A hand-cranked workhead for sharpening drills and taps needs a wheel at the tail of its spindle. Distances run rearward from the rear face of the index drum, which the wheel seats against.

- Spindle: plain 33.97 mm seat that ends at 17.5 mm. It is hollow and tool shanks may come out of it, so keep the centre open.
- Drum: 85 mm in diameter.
- Crank handle: points rearward, with a 16 mm foot and an M8 shank 12 mm long.
- Turning the spindle takes an estimated 1.1 N m, at up to 30 turns a minute. The hand may push with 30 N at most.
- The wheel must come off with a hand tool, since the spindle is drawn out for service.
- Room: 150 mm across and 35 mm rearward.
- Abrasive dust and oil all round.
- 500 a year.

With the handle at 55.5 mm radius, the hand needs 1.1 N m / 0.0555 m = 20 N, inside the 30 N allowed. Hub, three spokes and rim in one piece suit sand-cast iron at 500 a year, with 2 mm of stock on rim and hub for turning.

The spokes are dished, so the rim starts 11.5 mm behind the drum. The two M8 set-screw holes in the hub lie at 7.3 mm, between spokes, and a tap or a key reaches them straight past the front of the rim. Set 120° apart, the screws press the 34 mm bore against one side of the seat and take up its 0.03 mm of clearance.

In spite of the dish, a flat parting at 14.5 mm lies inside the spokes from hub to rim. The windows have 3° of draft both ways from it.

The rim is 13.5 mm wide, so the 12 mm handle shank ends inside it. Its outer edges are rounded to 1.2 mm for the hand.

The handle's foot reaches 55.5 + 8 = 63.5 mm from the axis. That is 0.5 mm past the rim of a 126 mm wheel, and the foot's edge would stand out where the hand runs. The wheel is therefore 130 mm in diameter: the flat of the rim reaches 65 - 1.2 = 63.8 mm and carries the whole foot, still inside the 150 mm of room.

CAD program (FreeCAD, mm):

```python
"""Handwheel."""

import FreeCAD as App
import Part
from FreeCAD import Vector
from math import asin, cos, degrees, radians, sin, sqrt, tan

HUB_BORE = 34
WHEEL_D = 130
RIM_BORE = 92
RIM_Z = (11.5, 25)
HUB_D = 50
HUB_L = 17.5
SPOKE_W, SPOKE_AT_HUB, SPOKE_AT_RIM, WHEEL_PARTING, WHEEL_STOCK = 22, (2, 16), (13, 23), 14.5, 2
HUB_SCREWS, HUB_SCREW_Z, HANDLE_R, RIM_EDGE = (0, 120), 7.3, 55.5, 1.2


def polar(r, angle, z=0):
    return Vector(r * cos(radians(angle)), r * sin(radians(angle)), z)


def spun(*corners):
    """Revolves an outline of (diameter, z) corners about z."""
    points = [Vector(d / 2, 0, z) for d, z in corners]
    outline = Part.Face(Part.makePolygon(points + points[:1]))
    return outline.revolve(Vector(0, 0, 0), Vector(0, 0, 1), 360)


def window(grow, z):
    """Outline at height z of the window about +x, its walls moved outwards by grow."""
    corner = 4
    r_out, r_in = RIM_BORE / 2 - 1, HUB_D / 2 + 0.5

    # One half, drawn beside a spoke along +x: the corner centres lie at height y
    y = SPOKE_W / 2 + corner
    x_out = sqrt((r_out - corner) ** 2 - y ** 2)
    x_in = sqrt((r_in + corner) ** 2 - y ** 2)
    a_out = degrees(asin(y / (r_out - corner)))
    a_in = degrees(asin(y / (r_in + corner)))
    half = [
        polar(r_out + grow, a_out, z),
        Vector(x_out, y, z) + polar(corner + grow, (a_out - 90) / 2),
        Vector(x_out, SPOKE_W / 2 - grow, z),
        Vector(x_in, SPOKE_W / 2 - grow, z),
        Vector(x_in, y, z) + polar(corner + grow, (a_in + 180 + 270) / 2),
        polar(r_in - grow, a_in, z),
    ]

    # Turn the spoke to -60 degrees and mirror the half about the x axis
    turn = App.Rotation(Vector(0, 0, 1), -60)
    p = [turn.multVec(v) for v in half]
    q = [Vector(v.x, -v.y, v.z) for v in p]
    curves = [
        Part.Arc(p[0], p[1], p[2]),
        Part.LineSegment(p[2], p[3]),
        Part.Arc(p[3], p[4], p[5]),
        Part.Arc(p[5], Vector(r_in - grow, 0, z), q[5]),
        Part.Arc(q[5], q[4], q[3]),
        Part.LineSegment(q[3], q[2]),
        Part.Arc(q[2], q[1], q[0]),
        Part.Arc(q[0], Vector(r_out + grow, 0, z), p[0]),
    ]
    return Part.Wire([c.toShape() for c in curves])


def wheel_casting():
    """Hub, rim and three dished spokes, with turning stock, drafted both ways from the parting."""
    rough, front, back, hub = WHEEL_D + 2 * WHEEL_STOCK, RIM_Z[0] - WHEEL_STOCK, RIM_Z[1] + WHEEL_STOCK, HUB_L + WHEEL_STOCK
    casting = spun((0, -WHEEL_STOCK), (HUB_D - 3, -WHEEL_STOCK), (HUB_D, SPOKE_AT_HUB[0]), (RIM_BORE, SPOKE_AT_RIM[0]), (RIM_BORE + 2, front),
                   (rough, front), (rough + 1, WHEEL_PARTING), (rough, back), (RIM_BORE + 2, back), (RIM_BORE, SPOKE_AT_RIM[1]),
                   (HUB_D, SPOKE_AT_HUB[1]), (HUB_D - 3, hub), (0, hub))
    grow = 18 * tan(radians(3))
    opening = Part.makeLoft([window(grow, WHEEL_PARTING - 18), window(0, WHEEL_PARTING), window(grow, WHEEL_PARTING + 18)],
                            True, True)
    for angle in (0, 120, 240):
        casting = casting.cut(opening.rotated(Vector(0, 0, 0), Vector(0, 0, 1), angle))
    return casting


wheel = wheel_casting()
wheel = wheel.common(spun((0, 0), (RIM_BORE - 2, 0), (RIM_BORE - 2, RIM_Z[0]), (WHEEL_D, RIM_Z[0]), (WHEEL_D, RIM_Z[1]), (HUB_D + 1, RIM_Z[1]),
                          (HUB_D + 1, HUB_L), (0, HUB_L))).removeSplitter()
rim_edges = [e for e in wheel.Edges
             if isinstance(e.Curve, Part.Circle) and abs(e.Curve.Radius - WHEEL_D / 2) < 1e-4]
wheel = wheel.makeFillet(RIM_EDGE, rim_edges)
wheel = wheel.cut(Part.makeCylinder(HUB_BORE / 2, HUB_L))
for a in HUB_SCREWS:
    wheel = wheel.cut(Part.makeCylinder(8 / 2, HUB_D / 2 + 3, Vector(0, 0, HUB_SCREW_Z), polar(1, a)))  # M8
wheel = wheel.cut(Part.makeCylinder(8 / 2, RIM_Z[1] - RIM_Z[0], Vector(-HANDLE_R, 0, RIM_Z[0])))  # M8

result = wheel.removeSplitter()
Part.show(result)
```
